Drive-side core of a wrist joint in a small robot arm; 600 a year. Datum: joint axis, front face z 0, rear negative.

- Two bearings, 32 mm outside, fill z 0 to −8.
- Servo: case 12 x 23 mm, centred at y 0.5, top at z −10. Its 9 mm boss at (0, 6) must be true within 0.03 mm, because a pinion on it meshes inside the turning hub. Ears seat at z −14, M2 screws at (0, 14.5) and (0, −13.5).
- Link: 35.3 mm bore; lobes of radius 4 reach 1.2 mm inward behind z −8.8, at 0, 45, 135, 180 and 315° from +x toward +y. M2 screws at z −11.25, ±x.
- Gear guard: stands at z −8.8, 2 mm peg at (−4.8, −5.6), M1.6 screw at (−7.5, 0).
- Two leads pass on the +x side, the arm's and the wrist board's own: each has three 1.2 mm cores and a 6 x 2.8 mm plug.
- Loads: 1.06 N m torque, 0.9 N m tilt.

Bearings and gear centres need true metal seats, so the carrier is turned from 6061-T6. Outside and bearing seat are cut in one chucking; pockets and flutes are milled afterwards.

The body is 35 mm across and 14 mm long. The bearing seat is 32.04 mm, a slip fit for retaining compound, and its 30.2 mm shoulder touches the outer ring only. Behind it a web of 1.1 mm remains over the servo. A reamed hole of 9.02 mm in that web takes the boss and sets the gear centres directly.

The wall round the bearings is only 1.5 mm thick. Flutes 1.2 mm deep would nearly cut through it, so they start at z −8.5, behind the bearings. Five of them share the peak torque at about 12 N each. A pocket beside the servo and a curved window in the web, 6 mm wide, let both leads through, one after the other, with their plugs on.

CAD program (FreeCAD, mm):

```python
"""Small carrier."""

import math
import FreeCAD as App
import Part
from FreeCAD import Vector

SEAM = 0.3
RACE = 32
RACE_W = 4
SLIP = 0.04
LEAD = 0.5
SHOULDER_OUT = 30.2
FLUTE_R = 4
FLUTE_DEPTH = 1.2
SMALL_CARRIER_FLUTES = (0, 45, 135, 180, 315)
SMALL_RACES = (0, -RACE_W)
SMALL_CARRIER_D, SMALL_CARRIER_L, SMALL_FLOOR, SMALL_CARRIER_SCREW_Z, SMALL_THREAD_END = 35, 14, -8.5, -11.25, 9
SMALL_SERVO = (12, 23, 23, 6)
EAR_PITCH = 28
WRIST_MODULE = 0.5
WRIST_PINION = 16
WRIST_RING = 40
WRIST_CENTRES = WRIST_MODULE * (WRIST_RING - WRIST_PINION) / 2
WEB_BACK, WEB_TOP, BOSS_SEAT, SERVO_POCKET = -9.9, -8.8, 9.02, (12.4, 24, 2)
WEB_WINDOW, LEAD_POCKET = (6.5, 6, 35), (10.5, 15)  # radius, width and half angle; reach and length. Leads and plugs pass them beside the servo
GUARD_SCREW = (-7.5, 0)
GUARD_PEG = (-4.8, -5.6)
PEG_HOLE = 2.2
SPLITTER_Y = -2


def polar(r, angle, z=0):
    return Vector(r * math.cos(math.radians(angle)), r * math.sin(math.radians(angle)), z)


def radial(r, z, angles=(0, 180)):
    """Seats of screws that point at the z axis."""
    return [(polar(r, a, z), polar(-1, a)) for a in angles]


def seats(points, z, down=False):
    """Seats of screws that go in from above, or from below."""
    return [(Vector(x, y, z), Vector(0, 0, 1 if down else -1)) for x, y in points]


def turned(profile):
    """A solid of revolution about z through (radius, z) corners."""
    points = [Vector(r, 0, z) for r, z in profile]
    face = Part.Face(Part.makePolygon(points + points[:1]))
    return face.revolve(Vector(0, 0, 0), Vector(0, 0, 1), 360)


def slab(w, d, r, z0, z1, x=0, y=0):
    """A plate with round corners."""
    box = Part.makeBox(w, d, z1 - z0, Vector(x - w / 2, y - d / 2, z0))
    corners = [e for e in box.Edges if abs(e.CenterOfMass.z - (z0 + z1) / 2) < 0.01]
    return box.makeFillet(r, corners)


def lobes(d, angles, mouth, end):
    """Round bars that reach FLUTE_DEPTH into a diameter d: the flutes of a carrier."""
    r = d / 2 - FLUTE_DEPTH + FLUTE_R
    return [Part.makeCylinder(FLUTE_R, mouth - end, polar(r, a, end)) for a in angles]


def drill(places, d, depth):
    return [Part.makeCylinder(d / 2, depth, point, direction) for point, direction in places]


def arc_slot(r, width, half, z0, z1, centre):
    start, end = centre - half, centre + half
    inner, outer = r - width / 2, r + width / 2
    start_tip = polar(r, start, z0) + polar(width / 2, start - 90)
    end_tip = polar(r, end, z0) + polar(width / 2, end + 90)
    arcs = [
        Part.Arc(polar(outer, start, z0), polar(outer, centre, z0), polar(outer, end, z0)),
        Part.Arc(polar(outer, end, z0), end_tip, polar(inner, end, z0)),
        Part.Arc(polar(inner, end, z0), polar(inner, centre, z0), polar(inner, start, z0)),
        Part.Arc(polar(inner, start, z0), start_tip, polar(outer, start, z0)),
    ]
    return Part.Face(Part.Wire([a.toShape() for a in arcs])).extrude(Vector(0, 0, z1 - z0))


EAR_HOLES = [(0, SMALL_SERVO[1] / 2 - SMALL_SERVO[3] + way * EAR_PITCH / 2) for way in (-1, 1)]  # about the servo's own axis
SERVO_MIDDLE_Y = WRIST_CENTRES + SMALL_SERVO[3] - SMALL_SERVO[1] / 2
WRIST_EAR_HOLES = [(0, WRIST_CENTRES - y) for _, y in EAR_HOLES]


def bearing_seat(races, floor):
    """From the chamber's floor out to the carrier's face."""
    r, face, shoulder = (RACE + SLIP) / 2, races[0], races[1] - RACE_W
    return [(SHOULDER_OUT / 2, floor), (SHOULDER_OUT / 2, shoulder), (r, shoulder), (r, face - SEAM), (r + SEAM, face)]


def carrier_outside(d, length):
    return [(d / 2 - SEAM, 0), (d / 2, -SEAM), (d / 2, LEAD - length), (d / 2 - LEAD, -length)]


SMALL_CARRIER = carrier_outside(SMALL_CARRIER_D, SMALL_CARRIER_L) + [(0, -SMALL_CARRIER_L), (0, WEB_TOP)] + bearing_seat(SMALL_RACES, WEB_TOP)
TEETH_FOOT = SMALL_RACES[1] - RACE_W

reach, length = LEAD_POCKET
part = turned(SMALL_CARRIER)

cuts = lobes(SMALL_CARRIER_D, SMALL_CARRIER_FLUTES, SMALL_FLOOR, -SMALL_CARRIER_L)
cuts.append(slab(*SERVO_POCKET, -SMALL_CARRIER_L, WEB_BACK, y=SERVO_MIDDLE_Y))
cuts.append(slab(reach, length, SERVO_POCKET[2], -SMALL_CARRIER_L, WEB_BACK, reach / 2, SPLITTER_Y))
cuts.append(arc_slot(*WEB_WINDOW, WEB_BACK, WEB_TOP, -WEB_WINDOW[2]))  # window for the leads
cuts += drill(seats([(0, WRIST_CENTRES)], WEB_TOP), BOSS_SEAT, WEB_TOP - WEB_BACK)
cuts += drill(seats([GUARD_PEG], WEB_TOP), PEG_HOLE, SMALL_CARRIER_L)
cuts += drill(seats([GUARD_SCREW], WEB_TOP), 1.6, SMALL_CARRIER_L)  # M1.6
cuts += drill(seats(WRIST_EAR_HOLES, -SMALL_CARRIER_L, True), 2, SMALL_CARRIER_L + TEETH_FOOT)  # M2
cuts += drill(radial(SMALL_CARRIER_D / 2, SMALL_CARRIER_SCREW_Z), 2, SMALL_CARRIER_D / 2 - SMALL_THREAD_END)  # M2

for body in cuts:
    part = part.cut(body)

result = part.removeSplitter()
Part.show(result)
```
